Design the low cross member at the front of a simulator's base, the one that spreads its two front feet. Sizes are from the machine's middle plane and the floor.

Its underside is 40 mm above the floor. A 40 mm cube at each end takes a levelling foot, with the foot's axis 850 mm out. Two rails, 40 wide and 100 high, butt against the rear face at 441 mm. Two 40 × 40 diagonal braces butt there at 795 mm. A second tube, 60 high and 40 deep, is welded along the top and reaches 736 mm out each way.

On a badly levelled floor one foot may carry a quarter of the loaded machine, 2.1 kN. The room is dry, but the floor gets mopped. Six a year.

The end cubes and braces are 40 mm high, so a 40 × 40 × 3 tube in S235 meets them flush. With the 60 mm tube above, it makes up the rails' full 100 mm height. The foot axes fix the length: 2 × (850 − 20) = 1660 mm, sawn square.

Alone, this tube would see 2.1 kN × 389 mm = 817 N m at the rail, about 175 MPa. That is too near yield for a base that should feel solid. Welded to the upper tube, it works as part of a beam 100 mm deep. Beyond the upper tube's end only 114 mm of lever remains, which gives 51 MPa.

The end cubes close the tube, so a 6.5 mm hole at mid-length lets welding gas out. It is in the underside, where mop water can't stand in it.

CAD program (FreeCAD, mm):

```python
"""Nose bar. The origin is the centre of its left end, 830 mm from the machine's middle plane and 60 mm above the floor; x runs along the bar, z up."""

import FreeCAD as App
import Part
from FreeCAD import Vector

X = Vector(1, 0, 0)
w, h, wall, r = 40, 40, 3, 6
NOSE_BAR_HALF = 830
length = 2 * NOSE_BAR_HALF


def rounded_bar(w, h, r):
    bar = Part.makeBox(length, w, h, Vector(0, -w / 2, -h / 2))
    return bar.makeFillet(r, [e for e in bar.Edges if abs(e.tangentAt(e.FirstParameter).dot(X)) > 0.99])


tube = rounded_bar(w, h, r).cut(rounded_bar(w - 2 * wall, h - 2 * wall, r - wall))

holes = [(NOSE_BAR_HALF, 0, 6.5)]
depth = 2 * wall + 4

for x, y, d in holes:
    tube = tube.cut(Part.makeCylinder(d / 2, depth, Vector(x, y, -h / 2 - depth / 2)))

result = tube
Part.show(result)
```
